This cap closes the rod end of an air cylinder. Distances run from its mounting face.

Outward: customers' brackets centre on 45 d11. The retracted rod's spanner flats begin at 28 mm. A bush (20 x 28 x 20 mm) guides the rod, and a snap-in seal (30 mm, 10 mm deep, bead 32 mm) closes it.

Inward: the barrel's face is at 29 mm, with a 63 H8 bore and a 59 x 2 mm O-ring. Four M8 screws on a 56.5 mm square have heads 13.6 mm across, seated at 24 mm, and clamp with 8.3 kN each. At 39 mm a rubber bumper, 24 to 60 mm across, lands with 3.7 kN. A 30 mm plunger then reaches in to 12 mm, through a floating seal for a 40 x 7 mm groove.

At one side: a G3/8 port, and an M6 x 0.5 needle with an 8 mm head and a 3 mm seat, which throttles air round that seal. A toothed ring, pressed into a 10 mm bore 2 mm deep, keeps the needle from being screwed right out.

12 bar, peaks of 15. Yearly: 10,000.

Die-cast A380 gives the ribs and pockets in one shot, and 10,000 a year justifies a die. The block is 74 mm square with 1° of draft. Pockets 24 mm deep between 4.5 mm ribs keep the walls even. Port and needle get separate bosses with over 3 mm of wall and a gap of over 3 mm between them.

The screw counterbores are cast tapered, 15 mm at the face and 14 mm at the seat. At the corners they leave 1.15 mm of wall, which the die must fill.

The boss ends at 27 mm, just short of the rod's flats. The bush seat is bored in one chucking with the spigot, so that rod and barrel share an axis. A 2 mm web separates bush and seal, and a notch lets the seal be prised out.

A 2.5 mm hole leads trapped air from a pocket in the spigot to the needle. Metal is thick there and may be porous, so every cap needs a leak test.

The model, in FreeCAD:

```python
"""Front cap."""

import FreeCAD as App
import Part
from FreeCAD import Vector
from math import copysign, cos, radians, sin, tan

BORE = 63
SQUARE = 56.5  # mounting threads, ISO 15552
PLAY = 0.06  # off the diameter of what slides or slips in
EDGE = 0.5  # chamfer on turned edges
LEAD_ANGLE = 60  # included angle of the cones that lead a seal or the bush in
LEAD_SLOPE = tan(radians(LEAD_ANGLE / 2))
CAP_W, CAP_L, CAP_R = 74, 29, 9
DRAFT, CORE_DRAFT = 1, 1.5  # the sides narrow toward the barrel, which keeps the corners thin enough to cast
BOSS_CHAMFER = 1
FRONT_BOSS_D, FRONT_SEAT_L = 44.9, 8  # centring seat 45 d11 to ISO 15552
NOSE_D, FRONT_BOSS_L = 44, 27  # relieved ahead of the seat
OCTAGON_W, OCTAGON_FLAT, OCTAGON_DEPTH, LEDGE = 68, 18.5, 1.5, 0.5
FRONT_HUB_D = 46
RIB_W = 4.5
POCKET_R = 2
POCKET_DEPTH, PORT_BOSS_D, NEEDLE_BOSS_D = 24, 23, 15  # over 3 of wall round port and needle
PORT_BOSS_IN, NEEDLE_BOSS_IN = 7, 4.5  # how far their bosses run into the hub
COUNTERBORE_D = 15
COUNTERBORE_DEPTH, COUNTERBORE_DRAFT, SCREW_HOLE_D = 24, 1.25, 9  # cast tapered, so that the corner's wall stays even
SPIGOT_D, SPIGOT_L, SPIGOT_LEAD = BORE - PLAY, 10, 1
SPIGOT_POCKET_ID, SPIGOT_POCKET_OD, SPIGOT_POCKET_DEPTH = 44, 55, 11.5
SPIGOT_GROOVE_D, SPIGOT_GROOVE_W, SPIGOT_GROOVE_AT = 59.8, 2.7, 3.5  # O-ring 59 x 2
CUSHION_D = 32
FRONT_FLOOR = -5
CUSHION_MOUTH_D, CUSHION_MOUTH_L, CUSHION_GROOVE_D, CUSHION_GROOVE_W = 35, 2, 40, 7
SPIGOT_END = -CAP_L - SPIGOT_L
BUSH_D = 28
BUSH_L = 20
ROD_HOLE_D = 22
SEAL_D, NOTCH_W, NOTCH_DEPTH = 30, 4, 2
SEAL_DEPTH, BEAD_D, BEAD_W, BEAD_AT = 10, 32, 2, 6
PORT_Y, PORT_Z = -9, -16  # beside the needle, with a cored gap between their bosses
PORT_D = 16.66
PORT_DRILL = 15.25
PORT_SEAT_D, PORT_SEAT_DEPTH, PORT_SINK_D = 23, 0.8, 18
PORT_DEPTH, PORT_DRILL_DEPTH = 14, 36
NEEDLE_Y, NEEDLE_Z, RING_D, RING_DEPTH = 14, -19, 10, 2
MARK_R, MARK_W, MARK_DEPTH, MARK_ARC = 7.5, 1, 0.8, 80
NEEDLE_D, NEEDLE_SINK_D, NEEDLE_BORE_DEPTH = 8, 11, 9
NEEDLE_M, NEEDLE_PITCH, NEEDLE_TAP_DEPTH = 6, 0.5, 17.7
SEAT_D, SEAT_DEPTH, BLEED_D, BLEED_DEPTH = 3, 20, 2.5, 17.5
FRONT_BOSS = [(NOSE_D / 2 - BOSS_CHAMFER, FRONT_BOSS_L), (NOSE_D / 2, FRONT_BOSS_L - BOSS_CHAMFER), (NOSE_D / 2, FRONT_SEAT_L + EDGE),
              (FRONT_BOSS_D / 2, FRONT_SEAT_L), (FRONT_BOSS_D / 2, 0)]
CORNERS = [(x * SQUARE / 2, y * SQUARE / 2) for x, y in ((1, 1), (-1, 1), (-1, -1), (1, -1))]
AXIS = (Vector(0, 0, 0), Vector(0, 0, 1))
DOWN = Vector(0, 0, -1)
INWARD = Vector(-1, 0, 0)  # from the side with port and needle


def half_section(*points):
    """A face through (radius, z) points, to revolve about z."""
    corners = [Vector(r, 0, z) for r, z in points]
    return Part.Face(Part.makePolygon(corners + corners[:1]))


def band(inner, outer, z, width):
    """The half section of a plain ring or groove, from z up."""
    return half_section((inner / 2, z), (outer / 2, z), (outer / 2, z + width), (inner / 2, z + width))


def seat(d, z, depth):
    """The half section of a bore from z up (or down), with a lead-in at its mouth."""
    return half_section((0, z), (d / 2 + EDGE, z), (d / 2, z + copysign(EDGE / LEAD_SLOPE, depth)), (d / 2, z + depth), (0, z + depth))


def octagon(z, inset=0):
    a, b = OCTAGON_W / 2 - inset, OCTAGON_FLAT / 2 - inset * tan(radians(22.5))
    points = [(a, b), (b, a), (-b, a), (-a, b), (-a, -b), (-b, -a), (b, -a), (a, -b), (a, b)]
    return Part.makePolygon([Vector(x, y, z) for x, y in points])


def slot(x1, x2, y, z, r):
    """The outline of a slot along x, with its ends centred on x1 and x2."""
    a, b = Vector(x1, y + r, z), Vector(x1, y - r, z)
    c, d = Vector(x2, y - r, z), Vector(x2, y + r, z)
    return Part.Wire([
        Part.Arc(a, Vector(x1 - r, y, z), b).toShape(),
        Part.LineSegment(b, c).toShape(),
        Part.Arc(c, Vector(x2 + r, y, z), d).toShape(),
        Part.LineSegment(d, a).toShape(),
    ])


def edges_at(shape, z):
    return [e for e in shape.Edges if abs(e.CenterOfMass.z - z) < 1e-4]


def drafted(core, r, depth, draft):
    """A block that narrows downward; core is the face between the centres of its corner radii r."""
    top = core.makeOffset2D(r).Wires[0]
    bottom = core.makeOffset2D(r - depth * tan(radians(draft))).Wires[0]
    return Part.makeLoft([top, bottom.translated(Vector(0, 0, -depth))], True, True)


def side_boss(x, y, z, d):
    """The round-backed boss over a bore that comes in from the cap's side, as far as x."""
    top = z + d / 2
    flare = CAP_L * tan(radians(CORE_DRAFT))
    boss = Part.makeLoft([slot(x, CAP_W - x, y, top, d / 2), slot(x, CAP_W - x, y, top - CAP_L, d / 2 + flare)], True, True)
    return boss.makeFillet(d / 2 - 0.5, edges_at(boss, top))


def cap_pockets(hub_d):
    """The five pockets between the ribs; the bosses of port and needle stand in them."""
    z = -OCTAGON_DEPTH
    rib_w = RIB_W + 2 * POCKET_R
    hub = Part.Face(Part.Wire(Part.makeCircle(hub_d / 2 + POCKET_R, Vector(0, 0, z))))
    tools = [hub.rotated(*AXIS, 45)]  # its seam lies in a rib
    for angle in (45, 135, 180, 225, 315):
        tools.append(Part.makePlane(CAP_W, rib_w, Vector(0, -rib_w / 2, z)).rotated(*AXIS, angle))
    plan = Part.Face(octagon(z, LEDGE + POCKET_R)).cut(tools)

    bosses = [
        side_boss(hub_d / 2 - PORT_BOSS_IN, PORT_Y, PORT_Z, PORT_BOSS_D),
        side_boss(hub_d / 2 - NEEDLE_BOSS_IN, NEEDLE_Y, NEEDLE_Z, NEEDLE_BOSS_D),
    ]
    pockets = []
    for core in plan.Faces:
        pocket = drafted(core, POCKET_R, POCKET_DEPTH - OCTAGON_DEPTH, CORE_DRAFT)
        pocket = pocket.makeFillet(POCKET_R / 2, edges_at(pocket, -POCKET_DEPTH))
        for boss in bosses:
            pocket = pocket.cut(boss)
        pockets += pocket.Solids
    return pockets


def cap_body(hub_d):
    """The block with its pockets and spigot, before the boss and the bores."""
    flat = CAP_W - 2 * CAP_R
    body = drafted(Part.makePlane(flat, flat, Vector(-flat / 2, -flat / 2, 0)), CAP_R, CAP_L, DRAFT)
    body = body.makeChamfer(EDGE, edges_at(body, -CAP_L))

    flare = OCTAGON_DEPTH * tan(radians(2 * CORE_DRAFT))
    recess = Part.makeLoft([octagon(-OCTAGON_DEPTH), octagon(0, -flare)], True, True)
    hub = Part.makeCone(hub_d / 2, hub_d / 2 - flare, OCTAGON_DEPTH, Vector(0, 0, -OCTAGON_DEPTH))
    body = body.cut(recess.cut(hub))
    for pocket in cap_pockets(hub_d):
        body = body.cut(pocket)

    spigot = Part.makeCylinder(SPIGOT_D / 2, SPIGOT_L, Vector(0, 0, SPIGOT_END))
    spigot = spigot.makeChamfer(SPIGOT_LEAD, edges_at(spigot, SPIGOT_END))
    return body.fuse(spigot).removeSplitter()


def spigot_pocket():
    inset = SPIGOT_POCKET_DEPTH * tan(radians(2 * CORE_DRAFT))
    base = Vector(0, 0, SPIGOT_END)
    outer = Part.makeCone(SPIGOT_POCKET_OD / 2, SPIGOT_POCKET_OD / 2 - inset, SPIGOT_POCKET_DEPTH, base)
    inner = Part.makeCone(SPIGOT_POCKET_ID / 2, SPIGOT_POCKET_ID / 2 + inset, SPIGOT_POCKET_DEPTH, base)
    pocket = outer.cut(inner)
    return pocket.makeFillet(POCKET_R / 2, edges_at(pocket, SPIGOT_END + SPIGOT_POCKET_DEPTH))


def needle_mark():
    """The arc beside the needle, sunk into the cap's side."""
    def polar(r, angle):
        return Vector(0, r * cos(radians(angle)), r * sin(radians(angle)))

    inner, outer, end = MARK_R - MARK_W / 2, MARK_R + MARK_W / 2, MARK_ARC / 2
    arcs = [
        Part.Arc(polar(outer, -end), polar(outer, 0), polar(outer, end)),
        Part.Arc(polar(outer, end), polar(MARK_R, end) + polar(MARK_W / 2, end + 90), polar(inner, end)),
        Part.Arc(polar(inner, end), polar(inner, 0), polar(inner, -end)),
        Part.Arc(polar(inner, -end), polar(MARK_R, -end) + polar(MARK_W / 2, -end - 90), polar(outer, -end)),
    ]
    face = Part.Face(Part.Wire([arc.toShape() for arc in arcs]))
    return face.translated(Vector(CAP_W / 2, NEEDLE_Y, NEEDLE_Z)).extrude(INWARD * MARK_DEPTH)


def cap(hub_d, boss, floor):
    part = cap_body(hub_d)
    part = part.fuse(half_section((0, boss[0][1]), *boss, (0, 0)).revolve(*AXIS)).removeSplitter()

    tools = [
        spigot_pocket(),
        band(SPIGOT_GROOVE_D, BORE, SPIGOT_END + SPIGOT_GROOVE_AT, SPIGOT_GROOVE_W).revolve(*AXIS),
        band(0, CUSHION_D, SPIGOT_END, floor - SPIGOT_END).revolve(*AXIS),
        seat(CUSHION_MOUTH_D, SPIGOT_END, CUSHION_MOUTH_L).revolve(*AXIS),
        band(0, CUSHION_GROOVE_D, SPIGOT_END + CUSHION_MOUTH_L, CUSHION_GROOVE_W).revolve(*AXIS),
    ]

    counterbore_end = COUNTERBORE_D / 2 - COUNTERBORE_DEPTH * tan(radians(COUNTERBORE_DRAFT))
    for x, y in CORNERS:
        tools.append(Part.makeCone(COUNTERBORE_D / 2, counterbore_end, COUNTERBORE_DEPTH, Vector(x, y, 0), DOWN))
        tools.append(Part.makeCylinder(SCREW_HOLE_D / 2, -SPIGOT_END, Vector(x, y, 0), DOWN))

    port = Vector(CAP_W / 2, PORT_Y, PORT_Z)
    tools += [
        Part.makeCylinder(PORT_SEAT_D / 2, PORT_SEAT_DEPTH, port, INWARD),
        Part.makeCylinder(PORT_D / 2, PORT_DEPTH, port, INWARD),
        Part.makeCylinder(PORT_DRILL / 2, PORT_DRILL_DEPTH, port, INWARD),
        Part.makeCone(PORT_SINK_D / 2, 0, PORT_SINK_D / 2, port + INWARD * PORT_SEAT_DEPTH, INWARD),
    ]

    needle = Vector(CAP_W / 2, NEEDLE_Y, NEEDLE_Z)
    tools += [
        Part.makeCylinder(RING_D / 2, RING_DEPTH, needle, INWARD),
        Part.makeCylinder(NEEDLE_D / 2, NEEDLE_BORE_DEPTH, needle, INWARD),
        Part.makeCone(NEEDLE_SINK_D / 2, 0, NEEDLE_SINK_D / 2 / LEAD_SLOPE, needle, INWARD),
        Part.makeCylinder(NEEDLE_M / 2, NEEDLE_TAP_DEPTH, needle, INWARD),
        Part.makeCylinder((NEEDLE_M - NEEDLE_PITCH) / 2, SEAT_DEPTH, needle, INWARD),
        Part.makeCylinder(SEAT_D / 2, CAP_W / 2, needle, INWARD),
        Part.makeCylinder(BLEED_D / 2, CAP_L, needle + INWARD * BLEED_DEPTH, DOWN),
        needle_mark(),
    ]

    for tool in tools:
        part = part.cut(tool)
    return part


part = cap(FRONT_HUB_D, FRONT_BOSS, FRONT_FLOOR)
part = part.cut(seat(BUSH_D, FRONT_FLOOR, BUSH_L).revolve(*AXIS))
part = part.cut(seat(SEAL_D, FRONT_BOSS_L, -SEAL_DEPTH).revolve(*AXIS))
part = part.cut(Part.makeCylinder(ROD_HOLE_D / 2, FRONT_BOSS_L - SPIGOT_END, Vector(0, 0, SPIGOT_END)))
part = part.cut(band(0, BEAD_D, FRONT_BOSS_L - SEAL_DEPTH + BEAD_AT, BEAD_W).revolve(*AXIS))
# notch to prise out the seal
notch = Part.Face(slot(-SEAL_D / 2 - NOTCH_W / 4, -SEAL_D / 2 + NOTCH_W / 4, 0, FRONT_BOSS_L, NOTCH_W / 2))
part = part.cut(notch.extrude(DOWN * NOTCH_DEPTH))

result = part.removeSplitter()
Part.show(result)
```
